Two of the three windows on our toy drone's nose have no camera behind them. Behind each we want something that passes for a lens at arm's length: glassy, with rings and a bulging front element.

It is fitted from behind into a round hole, 7.5 across, in a wall 0.95 thick. Take the wall's rear face as zero. The back of the clear window lies 2.0 forward of it, and the piece must not touch the window. Behind the wall there is room for 10 across and 3 deep. The piece must not be able to fall forward through the hole. It carries no load beyond its own weight and a knock when the drone lands. Quantity: 400,000 a year.

The piece only has to catch light like glass, so it is acrylic, injection moulded in a polished tool. The rings and the bulge come straight from the cavity.

The body is 7.4 across, 0.1 under the hole. A flange 8.8 across and 1 thick stays behind the wall, sets the depth and gives a surface for glue.

The front is stepped like a lens barrel: an outer bezel at 1.7, a bevel down to 1.4, a narrow ring at 1.6, then a dome that rises to 1.85. That leaves 0.15 to the window.

A solid plug nearly 3 thick would sink as it cooled and spoil the polished face. The back is therefore hollowed, 5.2 across at its mouth, which leaves about 1.1 to 1.4 of material over most of the piece. The parting line runs round the flange's rear edge, out of sight behind the wall.

Without draft on the body's side, 1.7 long, and the flange's rim, the piece could stick in the cavity and scuff as it comes out. Both therefore have 1°, leaning in away from the parting line, and so has the narrow ring's outer side. The body is still 7.4 across at the flange and 7.34 at the front.

CAD program (OpenSCAD, mm):

```openscad
// Dummy lens. Its flange's front face at z = 0.

$fn = 96;

LENS_D = 7.4;
DRAFT = 0.0175; // 1 degree as a slope, from the parting line at the flange's rear edge

r = LENS_D / 2;

// Points of the short arc from a to b, turning counterclockwise
function radius_arc(a, b, radius, steps = 16) =
    let (
        d = b - a,
        l = norm(d),
        h = sqrt(radius * radius - l * l / 4),
        c = (a + b) / 2 + h / l * [-d[1], d[0]],
        start = atan2(a[1] - c[1], a[0] - c[0]),
        sweep = 2 * asin(l / 2 / radius)
    )
    [for (i = [0 : steps])
        c + radius * [cos(start + sweep * i / steps), sin(start + sweep * i / steps)]];

rotate_extrude()
    polygon(concat(
        [
            [0, 0.5],
            [r - 1.4, 0.2],
            [r - 1.1, -1],
            [r + 0.7, -1],
            [r + 0.7 - DRAFT, 0],
            [r, 0],
            [r - 1.7 * DRAFT, 1.7],
            [r - 0.6, 1.7],
            [r - 1, 1.4],
            [r - 1.5, 1.4],
            [r - 1.5 - 0.2 * DRAFT, 1.6],
            [r - 1.9, 1.6]
        ],
        radius_arc([r - 2.1, 1.4], [0.15, 1.85], 3.1),
        [[0, 1.85]]
    ));
```
